A nodding robot head needs its front cover. All sizes are from the nodding axis: x sideways, y to the rear, z up.

It is held on a steel plate whose front face is at y = −48, by screws from behind at x / z = −42 / 45 and 8 / 97. A stereo camera, 96 × 30 mm and 18 deep, sits on that plate at z = 70. Its two 27 mm barrels, 63 mm apart, reach y = −87. A glued visor surrounds them: 104 mm wide, from z = 49.5 to 92, with its flat back at y = −76.

The rear cover joins at y = 8 and brings 2.9 mm tapping screws at ±42 / 110 and ±50 / 28. Below is the neck, a 78 mm tube with an 84 mm rim at z = −29. The head nods 45° down and 25° up.

Keep within 90 mm to each side, 100 to the front and 155 up. It should look friendly. 150 a year.

The visor's seat, the ears and the chin's notch would come out of a mould that opens fore and aft, but the bosses for the rear cover have open room in front of them and would need slides. At 150 a year I print the shell in PA12 and paint it. That leaves me free to shape the head: rounded sides, a raised crest up to z = 143 and flat ears out to 81 mm each side.

The wall is 2 mm where the skin stands upright or lies flat, and up to 3 mm where it slopes, most at the rounded corners. Only the ears and the crest are solid, 10 and 8 mm thick at their middles. An inside that lay just 2.1 mm behind the skin would make the brow too thin: from z = 104 to 113 the skin runs back 16 mm in 9 mm of height. Square to the skin that would be 2.1 × 9 / √(9² + 16²) = 1.0 mm on average, and less where it lies flattest. Toward the ears, where the skin goes in 11 mm in the same height, the band would still be only about 1.3 mm. So would the jaw beside the chin's notch: from z = −4 down to −19 its front runs back 18 mm, which would leave about 2.1 × 15 / √(15² + 18²) = 1.3 mm.

So the room inside has the skin's own shape, drawn in 2 mm all round and also moved 2 mm in height: down above the head's widest level, and up below it. Square to the skin that gives 2 × (9 + 16) / √(9² + 16²) = 2.7 mm at the brow and 2 × (15 + 18) / √(15² + 18²) = 2.8 mm at the jaw, and no slope gets less than 2 mm.

Two 8 mm posts stand on the steel plate and take tapping screws in 2.4 mm pilots, 11 mm deep. The four bosses for the rear cover sit at the seam and run out into the side walls, so a pull on a screw doesn't bend the skin.

The visor's seat has its floor at y = −76, with 0.2 mm of play round the visor and 2 mm of wall behind it. Two 28 mm holes pass the barrels with half a millimetre all round.

When the head nods down, the chin would meet the neck. A notch 76 mm wide, up to z = −6, lets the neck in.

CAD program (CadQuery, mm):

```python
"""Face shell."""

import math
import cadquery as cq

TAPPER_PILOT = 2.4
THIN_WALL = 2
HEAD = [(-19, -60, 60, -58, 60, 3.2), (-4, -65, 65, -76, 68, 3.4), (30, -70, 70, -86, 80, 3.4), (70, -73, 73, -88, 88, 3.2), (104, -71, 71, -82, 82, 3), (137, -60, 60, -66, 68, 2.8)]
CREST = [(84, -30, 30, -76, 76, 4), (110, -29, 29, -74, 74, 4), (143, -26, 26, -62, 64, 4)]
HEAD_SEAM, CHIN, HEAD_EAR = 8, (76, -6), (81, 46, 70)  # the seam behind the axis; the notch's width and top; the ears' reach, radius and height
EYE_X, EYE_Z, EYE_D, VISOR_R, VISOR_FLOOR = 31.5, 70, 27, 20.5, -76
FACE_PLATE_Y = -48
FACE_SCREWS = [(-42, 45), (8, 97)]
SKULL_SCREWS = [(-42, 110), (42, 110), (-50, 28), (50, 28)]


def front(y):
    """A workplane at y: sketch in x and z, heights toward -y."""
    return cq.Workplane("XZ", origin=(0, y, 0))


def strap(plane, a, ra, b, rb):
    """Two circles and the tangents between them."""
    way, half = math.atan2(b[1] - a[1], b[0] - a[0]), math.acos((ra - rb) / math.dist(a, b))
    on = lambda c, r, turn: (c[0] + r * math.cos(way + turn), c[1] + r * math.sin(way + turn))
    return (
        plane.moveTo(*on(a, ra, half))
        .threePointArc(on(a, ra, math.pi), on(a, ra, -half))
        .lineTo(*on(b, rb, -half))
        .threePointArc(on(b, rb, 0), on(b, rb, half))
        .close()
    )


def section(z, x0, x1, y0, y1, n):
    """The outline across Z at z. n: 2 an ellipse, 3 full, 6 nearly square."""
    x, y, edges = (x0 + x1) / 2, (y0 + y1) / 2, []
    for high in (y1 - y, y0 - y):
        turns = [k * math.pi / 400 for k in range(401)]
        rise = [abs(math.sin(t)) ** (2 / n) if 0 < k < 400 else 0 for k, t in enumerate(turns)]
        fine = [cq.Vector(x + (x1 - x) * math.copysign(abs(math.cos(t)) ** (2 / n), math.cos(t)), y + high * r, z) for t, r in zip(turns, rise)]
        run = [0]
        for a, b in zip(fine, fine[1:]):
            run.append(run[-1] + (b - a).Length)
        points = [fine[0]]
        for k in range(1, 12):
            s = run[-1] * k / 12
            i = max(j for j, length in enumerate(run) if length <= s)
            points.append(fine[i] + (fine[i + 1] - fine[i]) * ((s - run[i]) / (run[i + 1] - run[i])))
        points.append(fine[-1])
        ways = [cq.Vector(0, way * high, 0).normalized() * (run[-1] / 12) for way in (1, -1)]
        edges.append(cq.Edge.makeSpline(points, tangents=ways, parameters=list(range(13)), scale=False))
    return cq.Wire.assembleEdges(edges)


def evened(rows, count):
    """Rows at even steps, on curves that pass through the given ones and never overshoot them."""
    steps = [math.hypot(b[0] - a[0], max(abs(v - u) for u, v in zip(a[1:5], b[1:5]))) for a, b in zip(rows, rows[1:])]
    rates = [[(v - u) / h for u, v in zip(a, b)] for a, b, h in zip(rows, rows[1:], steps)]
    slopes = [rates[0], *([2 * p * q / (p + q) if p * q > 0 else 0 for p, q in zip(a, b)] for a, b in zip(rates, rates[1:])), rates[-1]]
    for i in range(count):
        s, k = i * sum(steps) / (count - 1), 0
        while k < len(steps) - 1 and s > steps[k]:
            s, k = s - steps[k], k + 1
        t, h = s / steps[k], steps[k]
        yield [(1 + 2 * t) * (1 - t) ** 2 * a + t * (1 - t) ** 2 * h * p + t * t * (3 - 2 * t) * b + t * t * (t - 1) * h * q for a, b, p, q in zip(rows[k], rows[k + 1], slopes[k], slopes[k + 1])]


def sculpted(rows, dome, wall=0):
    """A smooth solid along z through rows (z, x0, x1, y0, y1, n), its top domed over that depth. With wall: the room inside it, which runs out of the open bottom."""
    *rows, (z, *sides, n) = rows
    rows += [[z - dome * (1 - math.sqrt(1 - f * f)), *(v * f for v in sides), n] for f in (1, 0.97, 0.87, 0.7, 0.5, 0.3, 0.12)]
    rows = list(evened(rows, 22))
    if wall:  # drawn in, and moved toward the widest row, so that no slope is thinner than the wall
        widest = max(rows, key=lambda r: r[4] - r[3])[0]
        rows = [[z + math.copysign(wall, widest - z), x0 + wall, x1 - wall, y0 + wall, y1 - wall, n] for z, x0, x1, y0, y1, n in rows]
        rows = [[2 * a - b for a, b in zip(rows[0], rows[1])], *rows]  # on past the open bottom
    return cq.Workplane(obj=cq.Solid.makeLoft([section(*r) for r in rows]))


def head_skin():
    reach, r, z = HEAD_EAR
    head = sculpted(HEAD, 24).union(sculpted(CREST, 18))
    profile = (
        cq.Sketch()
        .polygon([(0, 50), (r + 8, 50), (r, reach - 9), (r - 22, reach), (0, reach), (0, 50)])
        .vertices(cq.selectors.NearestToPointSelector((r, reach - 9, 0)))
        .fillet(8)
        .reset()
        .vertices(cq.selectors.NearestToPointSelector((r - 22, reach, 0)))
        .fillet(40)
        .reset()
    )
    for s in (-1, 1):
        ear = cq.Plane(origin=(0, 4, z), xDir=(0, 0, -s), normal=(0, -1, 0))
        head = head.union(cq.Workplane(ear).placeSketch(profile).revolve(360, (0, 0, 0), (0, 1, 0)))
    return head


def visor_outline(plane, grow=0):
    r = VISOR_R + grow
    return (
        plane.moveTo(EYE_X, EYE_Z - r)
        .threePointArc((EYE_X + r, EYE_Z), (EYE_X, EYE_Z + r))
        .threePointArc((0, EYE_Z + r + 1.5), (-EYE_X, EYE_Z + r))
        .threePointArc((-EYE_X - r, EYE_Z), (-EYE_X, EYE_Z - r))
        .spline([(0, EYE_Z - r + 6), (EYE_X, EYE_Z - r)], tangents=[(1, 0), (1, 0)], includeCurrent=True)
        .wire()
    )


room = (
    sculpted(HEAD, 24, THIN_WALL)
    .cut(visor_outline(front(VISOR_FLOOR + THIN_WALL), 2).extrude(100 + VISOR_FLOOR + THIN_WALL))
    .cut(front(FACE_PLATE_Y).pushPoints(FACE_SCREWS).circle(8 / 2).extrude(60))
)
for x, z in SKULL_SCREWS:
    room = room.cut(strap(front(HEAD_SEAM + 1), (x, z), 4, (math.copysign(90, x), z), 3).extrude(HEAD_SEAM + 11))

chin = (
    cq.Sketch()
    .polygon([
        (CHIN[0] / 2 + 3, -30),
        (CHIN[0] / 2, CHIN[1]),
        (-CHIN[0] / 2, CHIN[1]),
        (-CHIN[0] / 2 - 3, -30),
        (CHIN[0] / 2 + 3, -30),
    ])
    .vertices(">Y")
    .fillet(6)
    .reset()
)
shell = (
    head_skin()
    .cut(room)
    .intersect(cq.Workplane("XY", origin=(-100, -100, -50)).box(200, 100 + HEAD_SEAM, 250, centered=False))
    .cut(front(-20).placeSketch(chin).extrude(80))
    .cut(visor_outline(front(VISOR_FLOOR), 0.2).extrude(100 + VISOR_FLOOR))
    .cut(front(-60).pushPoints([(-EYE_X, EYE_Z), (EYE_X, EYE_Z)]).circle((EYE_D + 1) / 2).extrude(40))
    .cut(front(FACE_PLATE_Y).pushPoints(FACE_SCREWS).circle(TAPPER_PILOT / 2).extrude(11))
    .cut(front(HEAD_SEAM).pushPoints(SKULL_SCREWS).circle(TAPPER_PILOT / 2).extrude(11))
)

result = shell
```
